One of two jaws on a bomb disposal robot's gripper. Two parallel links keep it level while it closes. Datum: the first link's pin; x toward the tip, y away from the other jaw; mm.

- Pins of 6 at (0, 0) and (−12, 24).
- Links: 18 wide over their bushes, eyes of 8 radius. They arrive from behind and swing from −11 to 75 degrees.
- Gripping surface at y = −13.5, including 2 of glued rubber.
- It must hook bag handles and pipes crosswise, hold wires and rods lengthwise, and pinch a single wire at the very tip.
- Closing force: 335 N at small openings, rising to 1,240 N at 200 mm.
- Lifting: 181 N a jaw along x, on a handle.
- Outdoors. 200 a year.

Most of the stress is at the pins. With 1,240 N at the tip, 56 mm out, and the links' lines only 17.9 mm apart, the first link's pin sees about 5.1 kN. Two cheeks of 3.8 mm carry it: 5,100 / (2 × 3.8 × 6) = 112 MPa. 7075-T6 bears that easily and is light at the end of the arm. The jaw is milled, and both pin holes are reamed in line before the slot is cut.

The jaw is 26 mm wide, with a slot of 18.4 mm for the links. The slot runs through the full height, because at 75 degrees a link leaves toward the other jaw.

A 90 degree groove, about 6 mm deep, crosses the face 22 mm from the pin for handles and pipes. For wires and rods the face beyond it stays flat, and grips over its last 27 mm and the full width of 26 mm. A V notch in the tip would work against them. Cut right through toward the other jaw, 12 mm deep and 18.7 mm wide at the tip, it would hold a lengthwise wire in the middle only on the 15 mm of face behind it, and the very tip would pinch with just two prongs of 3.7 mm. The rubber's designer is asked to leave such a notch out too, so that the pad covers the whole 27 × 26 mm. The metal face lies at y = −11.5, which leaves the 2 mm for rubber right out to the tip.

The model, in CadQuery:

```python
"""Jaw."""

import cadquery as cq

FINGER_STEP = (-12, 24)
FINGER_T = 18
JAW_FACE = 13.5
JAW_L = 56
JAW_W = 26
JAW_PAD_T = 2
JAW_HEEL, JAW_VEE_X, JAW_VEE = 10, 22, 7  # a V of 90 degrees across the jaw hooks handles and pipes
TIGHT = 0.02

half, slot, face = JAW_W / 2, FINGER_T / 2 + 0.2, JAW_PAD_T - JAW_FACE

# corners (x, y, radius)
corners = [
    (-8, face, 6),
    (JAW_VEE_X - JAW_VEE, face, 0),
    (JAW_VEE_X, face + JAW_VEE, 2.2),
    (JAW_VEE_X + JAW_VEE, face, 0),
    (JAW_L, face, 0),
    (JAW_L, -2, 0),
    (JAW_L - 18, 4, 4),
    (JAW_L - 22, 16, 2),
    (18, 20, 4),
    (0, 32, 6),
    (-20, 32, 7),
    (-20, 18, 6),
]

jaw = cq.Workplane("XY").polyline([(x, y) for x, y, _ in corners]).close().extrude(half, both=True)
for x, y, radius in corners:
    if radius:
        jaw = jaw.edges(cq.selectors.NearestToPointSelector((x, y, 0))).fillet(radius)

finger_slot = (
    cq.Workplane("XY")
    .box(JAW_HEEL + 30, 40 - face, 2 * slot, centered=(False, False, True))
    .edges("|Y and >X")
    .fillet(4.5)
    .translate((-30, face, 0))
)
pin_holes = (
    cq.Workplane("XY")
    .pushPoints([(0, 0), FINGER_STEP])
    .circle((6 - TIGHT) / 2)
    .extrude(half, both=True)
)

result = jaw.cut(finger_slot).cut(pin_holes)
```
